Behind a robot's dark visor two hearts must glow red. A black mask with two heart-shaped openings sits just inside the visor; you supply the coloured window behind it.

Datum: the middle of the face on the head's outer surface. There the head is level in section like an ellipse, about 280 mm wide and 295 deep, and curves gently up and down. The hearts are 54 wide and 52 high, centred 31 mm to each side. The mask's inside runs 0.6 mm above the head's surface. Your part fits in an opening in the head, 160 mm wide, that reaches 34 mm above the datum and 28 below. The board with the LEDs is some 40 mm further in.

The mask is only 1 mm thick and could do with some backing. No light may leak past uncoloured. One per robot, 300 a year.

The window has to lie close against a curved mask, or light would leak round the hearts. A flat sheet would touch it only at the ends, and stand some 16 mm off in the middle. So I form red acrylic over a tool with the head's curve, and trim it square.

Together the hearts span 116 x 52 mm. I make the filter 136 x 55: 10 mm over at each side and 1.5 above and below, as the opening leaves only 0.5 mm more at the bottom. In width it keeps 12 mm clear of the opening's sides.

It is 2 mm thick, twice the mask, and so stiffens it once they are bonded. Its outer face runs 0.5 mm above the head's surface. That leaves 0.1 mm to the mask for the adhesive, while the rest of the thickness sinks into the opening. The colour is in the sheet, so there is no film to peel and no printing step.

The model, in CadQuery:

```python
"""Heart filter. z = 0 is the floor under the robot, which faces -y; the brief's datum lies at about (0, -144, 1456)."""

import math
import cadquery as cq

HEAD_SEAM = 1428
HEAD_ROWS = [(1264, 7, -93, -79, 0), (1271, 35, -118, -33, 0.02), (1288, 69, -131, 28, 0.04), (1322, 104, -139, 89, 0.05), (1372, 132, -144, 136, 0.05),
             (HEAD_SEAM, 141, -146, 153, 0.05), (1495, 130, -134, 142, 0.05), (1544, 96, -100, 105, 0.04), (1572, 49, -52, 53, 0.02), (1580, 7, -7, 7, 0)]
FACE_Z = 1456
FILTER_AT = -1.5
FILTER_WALL = 2
FILTER_SIZE = (136, 55)


class Skin:
    """A smooth surface through rows of sizes. place(row, angle) gives a point of the section that a row describes."""

    def __init__(self, rows, place, cuts=3):
        self.rows, self.place = rows, place
        self.turns = [math.pi / 2 + k * math.pi / 18 for k in range(36)]
        gaps = [math.dist(a[:4], b[:4]) for a, b in zip(rows, rows[1:])]
        self.run = [sum(gaps[:k]) for k in range(len(rows))]
        self.stations = [t + h * k / cuts for t, h in zip(self.run, gaps) for k in range(cuts)] + self.run[-1:]
        self.slopes = list(zip(*(self.fair(column, gaps) for column in zip(*rows))))

    @staticmethod
    def fair(values, gaps):
        """Slopes of a spline through the values, level where they turn back."""
        rates, slopes = [(b - a) / h for a, b, h in zip(values, values[1:], gaps)], [0] * len(values)
        for _ in range(30):
            inner = [(k * (3 * p - a) + h * (3 * q - b)) / (2 * (h + k)) * (p * q > 0)
                     for p, q, h, k, a, b in zip(rates, rates[1:], gaps, gaps[1:], slopes, slopes[2:])]
            slopes = [(3 * rates[0] - slopes[1]) / 2, *inner, (3 * rates[-1] - slopes[-2]) / 2]
        return slopes

    def row(self, along):
        k = min(max(sum(t <= along for t in self.run) - 1, 0), len(self.rows) - 2)
        h = self.run[k + 1] - self.run[k]
        t = (along - self.run[k]) / h
        return [(1 + 2 * t) * (1 - t) ** 2 * a + t * t * (3 - 2 * t) * b + h * t * (1 - t) * ((1 - t) * p - t * q)
                for a, b, p, q in zip(self.rows[k], self.rows[k + 1], self.slopes[k], self.slopes[k + 1])]

    def section(self, along, depth):
        before, here, after = (self.row(along + d) for d in (-0.1, 0, 0.1))
        normals = [(self.place(here, a + 0.01) - self.place(here, a - 0.01)).cross(self.place(after, a) - self.place(before, a)).normalized() for a in self.turns]
        if along in (0, self.run[-1]):  # the two ends stay flat
            rise = sum(n.z for n in normals) / len(normals)
            normals = [cq.Vector(n.x, n.y, rise) for n in normals]
        points = [self.place(here, a) - n * depth for a, n in zip(self.turns, normals)]
        edge = cq.Edge.makeSpline(points, periodic=True, parameters=list(range(len(points) + 1)))
        return cq.Wire.assembleEdges([edge])

    def solid(self, depth=0):
        """What lies deeper than that under the surface."""
        return cq.Solid.makeLoft([self.section(along, depth) for along in self.stations])


def level(row, angle, middle):
    """A point of a level section that is widest at y = middle."""
    z, half, front, back, full = row
    c, s = math.cos(angle), math.sin(angle)
    depth = ((middle - front) * (1 - s) + (back - middle) * (1 + s)) / 2
    return cq.Vector(half * c * (1 + full * s * s), middle + depth * s * (1 + full * c * c), z)


HEAD = Skin(HEAD_ROWS, lambda row, angle: level(row, angle, (row[2] + row[3]) / 2))

depth = -FILTER_AT - FILTER_WALL
thickness = FILTER_WALL

result = (
    cq.Workplane("XZ", origin=(0, 0, FACE_Z))
    .rect(*FILTER_SIZE)
    .extrude(200)
    .intersect(cq.Workplane(obj=HEAD.solid(depth)))
    .cut(cq.Workplane(obj=HEAD.solid(depth + thickness)))
)
```
